Teachers reach a robot's cable plugs through an opening in the plastic deck of its forearm; this part closes it. Zero is the elbow axis, on top of the metal supports under the deck. The opening runs from x 33.6 to 98.4, is 73.8 wide and has corners of 4.4 radius. The deck's top is 3 above zero.

A round cable plate, 80 across and centred on zero, covers the deck behind and overlaps the opening's rear edge. Between them a neck 44 wide must be closed too. M3 threads in the supports are at x 41, y ±31 and at x 93, y 0. The plugs carry the motors' 220 V, and the supports are bare metal, joined to earth. Somebody may lean on the lid with 100 N. It should look like the painted deck around it. 200 a year, indoors.

Between the rear screws and the front one the lid spans 52 mm. With 100 N in the middle, a 2 mm sheet 73 wide bends with 1.3 N m, about 27 MPa, so 5052-H32 of that thickness is ample. It is laser cut, tumbled to take off the edge, and painted like the deck, on its top only. The underside must stay bare: paint there would part the lid from the earthed supports, and a chafed wire could then make it live.

It measures 64 by 73 mm, which leaves 0.4 mm all round in the opening. The rear edge is cut to a radius of 40.5, so it follows the cable plate with a 0.5 mm gap. That arc meets the lid's straight end 22 mm either side of the middle, exactly the neck's width, so no hole is left open there.

Lying on the supports, the sheet sits 1 mm below the deck. Three 3.4 mm holes take M3 screws, and three points keep it from rocking.

CAD program (build123d, mm):

```python
"""Lid. Origin on the elbow axis, on top of the supports under the deck"""

from build123d import *

CLEAR = {3: 3.4, 4: 4.5, 5: 5.5, 6: 6.6, 10: 11}  # clearance holes
GLAND_PLATE_D = 80
GLAND_PLATE_PLAY = 0.5
LID_X = (34, 98)
LID_W = 73
LID_R = 4
LID_T = 2
LID_SCREWS = [(41, -31), (41, 31), (93, 0)]


def under(points, z):
    """Places on a face that looks down."""
    return [Location((x, y, z), (180, 0, 0)) for x, y in points]


def turned(profile):
    """A solid about z from its half section, as (radius, z)."""
    with BuildPart(mode=Mode.PRIVATE) as part:
        with BuildSketch(Plane.XZ):
            with BuildLine():
                Polyline(*profile, close=True)
            make_face()
        revolve(axis=Axis.Z)
    return part.part


def cut(tool, places):
    with Locations(*places):
        add(tool, mode=Mode.SUBTRACT)


def hole(places, d, depth, lead=0.0):
    """Plain holes or seats, down from their places, with a lead-in."""
    mouth = [(d / 2 + lead, 0), (d / 2, -lead)] if lead else [(d / 2, 0)]
    cut(turned([(0, 0), *mouth, (d / 2, -depth), (0, -depth)]), places)


def lid_plan(play=0.0):
    with BuildSketch(mode=Mode.PRIVATE) as plan:
        with Locations((sum(LID_X) / 2, 0)):
            RectangleRounded(LID_X[1] - LID_X[0] + 2 * play, LID_W + 2 * play, LID_R + play)
    return plan.sketch


with BuildPart() as lid:
    extrude(lid_plan(), amount=LID_T)
    hole(under([(0, 0)], 0), GLAND_PLATE_D + 2 * GLAND_PLATE_PLAY, LID_T)
    hole(under(LID_SCREWS, 0), CLEAR[3], LID_T)

result = lid.part
```
